The shaft in the elbow drive of a therapy robot carries everything that spins: 1,200 rpm, up to 0.4 Nm, reversing. 100 a year. Along it, in mm from the front bearing's front face, toward the rear:

- wave generator, bore 12, -19 to -3; 3 mm cross pin at -6.5
- front bearing, bore 15, 0 to 5; inner ring 17.9 outside
- magnet rotor, bore 20, 9 to 19, bonded
- rear bearing, bore 12, 22 to 27; inner ring 14.9 outside
- brake hub, bore 8, 33 to 39; 2 mm cross pin at 36
- encoder magnet, 6 across and 3 thick, its base at 46.3, bonded; a sensor reads it from behind

The brake is an electromagnet close to that sensor, and its stray field must not upset the reading. Both bearings are pressed on, the front one from the front and the rear one from the rear.

The encoder settles the material. A magnetic steel would short the small magnet in the shaft's end and lead the brake's field to it. Austenitic 303 does neither and turns well. At 0.4 Nm strength hardly matters: the 8 mm end sees about 4 MPa, and some 16 MPa at the edge of its pin hole.

The shaft is turned from bar, 67.8 mm long, and steps down both ways from a 23 mm collar at 7 to 9 mm, against which the rotor is bonded. The rotor's seat is 19.95 mm, to leave a film of adhesive. Shoulders of 17 and 14 mm stop the bearings and stay below their inner rings' outsides, so they touch nothing that stands still. The journals are 0.008 mm over nominal for a light press.

The pins cross at -6.5 and 36 mm. The rear end has a 6.05 mm pocket, 2.5 deep, so the magnet stands 0.5 mm proud toward its sensor.

The model, in FreeCAD:

```python
"""Elbow rotor shaft. z runs toward the rear, and the front bearing's front face lies at z = 37."""

import FreeCAD as App
import Part
from FreeCAD import Vector

GLUE_GAP = 0.05
BEARING_FIT = 0.008
LEAD_IN = 0.5
BEARINGS = {"6802": (15, 17.9, 24, 5), "6801": (12, 14.9, 21, 5)}  # bore, inner ring, outside, width
SEATS = {size: (d + BEARING_FIT, ring, width) for size, (d, ring, _, width) in BEARINGS.items()}  # m5 journals
gear_top = 37
body_top = 61
rotor_seat = 20
stator = (45, 57)
REGISTER = 2
SHIELD_T = 6
shield_top = body_top + SHIELD_T
deck = shield_top + REGISTER
rear_top = body_top + 3
wave = (gear_top - 19, gear_top - 3)
wave_pin = gear_top - 6.5
BRAKE_PIN = 4  # the cross pin's height over the deck, the face that the brake stands on
MAGNET_Z = 14.3  # over the deck
EAST = Vector(1, 0, 0)


def disc(d, z0, z1):
    return Part.makeCylinder(d / 2, z1 - z0, Vector(0, 0, z0))


def bore(spot, out, d, depth):
    """A hole that begins at the spot, in a face that looks toward out."""
    return Part.makeCylinder(d / 2, depth, spot, out * -1)


def ease(part, *rims, size=LEAD_IN):
    """Chamfers the round edges given as (diameter, z)."""
    edges = [e for e in part.Edges if isinstance(e.Curve, Part.Circle) and e.isClosed()
             and any(abs(2 * e.Curve.Radius - d) < 1e-3 and abs(e.Curve.Center.z - z) < 1e-3 for d, z in rims)]
    return part.makeChamfer(size, edges)


front, front_ring, front_w = SEATS["6802"]
rear, rear_ring, rear_w = SEATS["6801"]
end = deck + MAGNET_Z + 2.5

part = disc(12 - 0.02, *wave).multiFuse([
    disc(front, wave[1], gear_top + front_w),
    disc(int(front_ring), gear_top + front_w, stator[0] - 1),
    disc(rotor_seat + 3, stator[0] - 1, stator[0] + 1),
    disc(rotor_seat - GLUE_GAP, stator[0] + 1, stator[1] - 1),
    disc(int(rear_ring), stator[1] - 1, rear_top - rear_w),
    disc(rear, rear_top - rear_w, deck + 1),
    disc(8 - 0.02, deck + 1, end),
]).removeSplitter()
part = ease(part, (12 - 0.02, wave[0]), (front, wave[1]), (rotor_seat - GLUE_GAP, stator[1] - 1), (rear, deck + 1))
part = ease(part, (8 - 0.02, end), size=0.3)
part = part.cut(disc(6 + GLUE_GAP, deck + MAGNET_Z, end))
part = part.cut(bore(Vector(10, 0, wave_pin), EAST, 3, 20))
part = part.cut(bore(Vector(10, 0, deck + BRAKE_PIN), EAST, 2, 20))

result = part
Part.show(result)
```
